In an evaporation chamber the turbo pump hangs below a port in the floor. Flakes drop from the parts above, and two hot sources stand in front. This part roofs the port.

Sizes are in mm from the port's axis and the floor.

- It sits 39.6 above the floor on the top edge of an upright stainless steel ring wall, 67.6 outside and 0.91 thick. That edge exists over 160° at the front and over two 20° legs at the back.
- Gas enters sideways between them through windows 32 high, which must stay open.
- The chamber's liner has an inner radius of 96.4 about an axis 60 in front of the port's.
- An upright plate between the sources ends 44 in front of the port's axis.
- The source mouths are 66 above the floor and glow at up to 1,400 °C.
- High vacuum; lifted out with the wall for cleaning.
- 12 a year.

The roof must overhang the windows without closing them, so it is a flat disc, 84 mm across. It reaches 8.2 mm past the ring wall at the sides, which keeps a flake that falls straight down out of the windows. At the front it stops 2 mm short of the upright plate.

At the back a full disc would run into the liner. There I trim it to a 95.5 mm radius about the chamber's axis. That leaves 0.9 mm to the liner, enough to lift it out and too little for most flakes.

Stainless 304 stands the heat and the cleaning. The 0.91 mm sheet matches the wall, so one sheet serves for both. The wall's top edge meets the disc's underside in a T, where the disc draws off more heat, so the welder aims the arc mostly at the disc. One laser cut makes the whole outline; there are no holes or bends to trap dirt. It is electropolished together with the wall after welding.

The model, in FreeCAD:

```python
"""Baffle hat. The origin is on the port's axis at the hat's underside, 39.6 above the floor; +Y points to the back."""

import math

import FreeCAD as App
import Part
from FreeCAD import Vector

LINER_R = 97
PUMP_Y = 60
BAFFLE_T = 0.91
BAFFLE_HAT_D = 84


def make_baffle_hat():  # it roofs the port up to the liner, and catches what falls
    hat_r = BAFFLE_HAT_D / 2
    trim_r = LINER_R - 1.5
    # the corners, where the two circles cross
    y = (trim_r**2 - hat_r**2 - PUMP_Y**2) / (2 * PUMP_Y)
    x = math.sqrt(hat_r**2 - y**2)
    left, right = Vector(-x, y, 0), Vector(x, y, 0)
    rim = Part.Arc(left, Vector(0, -hat_r, 0), right).toShape()
    trim = Part.Arc(right, Vector(0, trim_r - PUMP_Y, 0), left).toShape()
    return Part.Face(Part.Wire([rim, trim])).extrude(Vector(0, 0, BAFFLE_T))


result = make_baffle_hat()
Part.show(result)
```
